- Leads the exhaust of a 2.5 L diesel engine from its outlet up and over to a flexible bellows.
- Datum: the middle of the outlet flange's top face. The mild steel flange lies level, is 9 mm thick and has a 51 mm hole. Its underside is machined after welding, so the pipe must end short of it.
- Bellows: its weld ring, of 304 stainless steel with a 46.8 mm bore, faces the pipe squarely, 142 mm along the set and 214.5 mm up. Its axis is level.
- Both joints are welded. The pipe shakes with the engine; the bellows takes up movement beyond it.
- Gas at about 400 °C. Insulating tape is wound round the pipe later.
- One for each of 1,500 sets a year.

One bend joins the two ends, so a single piece of tube does the job without a welded elbow in the hottest stretch.

The tube is 50.8 x 2 mm. It fits the flange's hole, and its bore runs flush into the bellows ring. At full speed about 0.06 m³/s of hot gas passes 1,720 mm², or some 35 m/s.

The centreline radius is 76 mm, one and a half diameters, which a mandrel bender forms without flattening. It leaves straight ends of 144 mm upright and 66 mm level to grip and to weld. The pipe enters the flange by 6 mm and stops 3 mm above its underside, clear of the facing cut. Mild steel welds readily to the flange. The bellows ring is stainless, so that joint is welded with 309L filler.

The model, in build123d:

```python
"""Exhaust pipe, drawn where it stands in the set: x runs along the set, z up from the floor.
The middle of the outlet flange's top face is at (1118, 150, 860.5)."""

from build123d import *

CUT = Mode.SUBTRACT
SET_X, AXIS_Z = 690, 435
OUTLET_AT = (428, 150)
OUTLET_Z = 415
GASKET = 1.5
PIPE_D = 50.8
PIPE_WALL = 2
PIPE_BEND = 76
PIPE_Z = 1075
FLANGE = 9
PIPE_SOCKET = 6
FLANGE_Z = OUTLET_Z + GASKET
BELLOWS_RING = 2
LONG_BELLOWS_X = 1262


def on_set(x, y, z):
    return (SET_X + x, y, AXIS_Z + z)


EXHAUST_PATH = [on_set(*OUTLET_AT, FLANGE_Z + FLANGE - PIPE_SOCKET), (SET_X + OUTLET_AT[0], OUTLET_AT[1], PIPE_Z), (LONG_BELLOWS_X - BELLOWS_RING, OUTLET_AT[1], PIPE_Z)]


def pipe(path, d, bend, bore=0, mode=Mode.ADD):
    """A round section swept along straights and bends."""
    with BuildLine(mode=Mode.PRIVATE) as route:
        FilletPolyline(*path, radius=bend) if len(path) > 2 else Line(*path)
    with BuildSketch(Plane(path[0], z_dir=Vector(path[1]) - Vector(path[0])), mode=Mode.PRIVATE) as section:
        Circle(d / 2)
        if bore:
            Circle(bore / 2, mode=CUT)
    sweep(section.sketch.faces(), route.wire(), mode=mode)


with BuildPart() as run:
    pipe(EXHAUST_PATH, PIPE_D, PIPE_BEND, PIPE_D - 2 * PIPE_WALL)

result = run.part
```
